- Closes the battery bay in the underside of a robot vacuum cleaner and carries the 200 g pack.
- Datum: centre of the bay, at the level of the robot's flat underside; z is up.
- Opening: 72 × 39 mm, the long side across the robot. A niche for the plug, 34 mm wide, extends it to 29.5 mm behind the centre.
- At each end a recess 12 mm wide runs out to a screw post at x = ±45. The posts end at z = 4.4 and take 2.9 mm screws with heads 2.4 mm high.
- The pack's underside lies at z = 2.
- Nothing may stand out below the underside, which slides over door strips.
- Shock when the robot is put down hard: 20 g.
- Opened only to change the pack.
- 60,000 a year.

One flat plate can close bay, niche and both recesses, so the owner handles a single piece with two screws. It is ABS, injection moulded, 2 mm thick, which just fills the space under the pack. A gap of 0.3 mm all round lets it drop in.

At 20 g the pack weighs 39 N, half of it on each screw. The weakest place is where the 11.4 mm wide wing leaves the bay's edge, 9.3 mm from the screw. There the stress is 19.6 × 9.3 / (11.4 × 2² / 6) = 24 MPa, which ABS bears.

Round each screw a boss rises to 4.4 mm and meets the post, so the screws set the door flush. The heads sink into wells 2.6 mm deep and end 0.2 mm inside the surface. Under them 1.8 mm of plastic remains.

The edges lean 2 degrees, which guides the door in. The gate lies in the middle of the outer face, out of sight, and is trimmed flush.

CAD program (OpenSCAD, mm):

```openscad
// Battery door, drawn at its place in the robot: the brief's datum lies at (0, 81, 10).

$fn = 96;

// Places on the right side, then their mirror images.
function both(p) = [p, [-p.x, p.y]];

WALL = 2.0;
CLEAR = 3.3;
BELLY = 10;
FLOOR = BELLY + WALL;
PACK_L = 70;
PACK_W = 37;
PACK_Y = 81;
DOOR_SCREWS = both([45, 81]);
PACK_SOCKET = [0, 56.5];
NICHE_X = 17;
DOOR_DRAFT = 2;
eps = 0.01;

// A disc, extruded from one height to another; it narrows on the way by the draft.
module pad(d, start, end, draft = 0) {
    h = end - start;
    translate([0, 0, start])
        cylinder(h = h, d1 = d, d2 = d - 2 * h * tan(draft));
}

// A drafted plate, as thick as the door, with its corners rounded by r.
module rect(x0, x1, y0, y1, r) {
    hull()
        for (x = [x0 + r, x1 - r], y = [y0 + r, y1 - r])
            translate([x, y, 0]) pad(2 * r, BELLY, FLOOR, DOOR_DRAFT);
}

module pack_bay(grow = 0) {
    x = PACK_L / 2 + 1 + grow;
    y = PACK_W / 2 + 1 + grow;
    rect(-x, x, PACK_Y - y, PACK_Y + y, 2 + grow);
}

// Room for the pack's plug, and for a finger at each end of it.
module niche(grow = 0) {
    rect(-NICHE_X - grow, NICHE_X + grow, PACK_SOCKET.y - 5 - grow, PACK_Y, 2 + grow);
}

module door_wings(grow = 0) {
    hull()
        for (p = DOOR_SCREWS)
            translate(p) pad(12 + 2 * grow, BELLY, FLOOR, DOOR_DRAFT);
}

module door() {
    difference() {
        union() {
            pack_bay(-0.3);
            niche(-0.3);
            door_wings(-0.3);
            for (p = DOOR_SCREWS)
                translate(p) pad(9.4, FLOOR, FLOOR + 2.4, 3);
        }
        for (p = DOOR_SCREWS)
            translate(p) {
                pad(6.2, BELLY - eps, FLOOR + 0.6);
                pad(CLEAR, FLOOR, FLOOR + 2.4 + eps);
            }
    }
}

door();
```
